A ball joint under a motorised arm support is closed from above by this part, which holds the upper seat down on a 40 mm ball. With heights from the ball's centre, the cup below is 84 mm across with its shoulder at −18.5 mm, and carries an M60 × 1.5 male thread from −15.5 to −3 mm. The seat is 46.05 mm in diameter and reaches from +3 to +10 mm. The seats push upward with 5 kN when the joint is locked, and a 13 mm shaft rising from the ball must be free to tilt 38 degrees all round; the outside is wiped with disinfectant, and 200 are needed yearly.

The seat must stand true to the thread, or the ball binds on one side. I turn the ring from 6061 bar and cut outside, thread and seat pocket in one chucking. Only the mouth needs a second.

The pocket is 46 mm, so the seat presses in and stays with the ring when the joint is opened. Above it, a lip closes in to 36 mm and is 4 mm thick. The 5 kN shears it over π × 46 × 4 mm², which is 9 MPa.

The mouth opens from 36 to 44 mm over its top 3 mm. Left straight at 36 mm, its upper edge would stop the shaft at about 36 degrees.

The thread engages over about 11 mm and runs out into a relief below the pocket. The seat drags on the ring whenever the ball turns, so the thread goes in with medium threadlocker, or the ring could unscrew. Outside, the ring is 84 mm like the cup, with an 82 mm step 1.5 mm high at the joint, so that a small mismatch between the two doesn't show. The groove this leaves is only 1 mm deep. With a step of 74 mm it would be 1.5 mm wide and 5 mm deep, too deep to wipe clean.

The model, in build123d:

```python
"""Swivel ring. z = 0 is its lower face, 18.5 mm below the ball's centre; CUP_Z and BALL_Z are heights above the floor."""

from build123d import *

LEAD_IN = 0.5
SWIVEL_D, CUP_Z, CUP_H, RING_H, SEAM_D, SEAM_H = 84, 849, 20.5, 32.5, 82, 1.5
RING_Z = CUP_Z + CUP_H
BALL_Z = 888
SWIVEL_THREAD = 60
RING_THREAD_L = 15.5
SEAT_D, SEAT_FROM, SEAT_H = 46, 3, 7


def outline(points, plane=Plane.XY):
    """A closed outline; a third number rounds that corner."""
    with BuildSketch() as sketch:
        with BuildLine():
            Polyline(*[p[:2] for p in points], close=True)
        make_face()
        for x, y, radius in (p for p in points if len(p) > 2):
            fillet(sketch.vertices().sort_by_distance((x, y, 0))[0], radius)
    face = sketch.face()
    return plane * (face if face.normal_at().Z > 0 else -face)


def turned(points):
    """Half section of a round piece, as diameter and height."""
    return outline([(d / 2, *rest) for d, *rest in points], Plane.XZ)


RING_SEAT = BALL_Z + SEAT_FROM + SEAT_H - RING_Z
RING_OUTSIDE = [(SEAM_D, 0), (SEAM_D, SEAM_H), (SWIVEL_D - 1.6, SEAM_H), (SWIVEL_D, SEAM_H + 0.8), (SWIVEL_D, RING_H - 1), (SWIVEL_D - 2, RING_H)]
RING_MOUTH = [(44, RING_H), (36, RING_SEAT + 1), (36, RING_SEAT)]
RING_INSIDE = [(SEAT_D, RING_SEAT), (SEAT_D, RING_THREAD_L + 4 + LEAD_IN), (SEAT_D + 1, RING_THREAD_L + 4), (SWIVEL_THREAD + 0.6, RING_THREAD_L + 4),
               (SWIVEL_THREAD + 0.6, RING_THREAD_L), (SWIVEL_THREAD, RING_THREAD_L), (SWIVEL_THREAD, LEAD_IN), (SWIVEL_THREAD + 1, 0)]

with BuildPart() as ring:
    revolve(turned(RING_OUTSIDE + RING_MOUTH + RING_INSIDE), Axis.Z)

result = ring.part
```
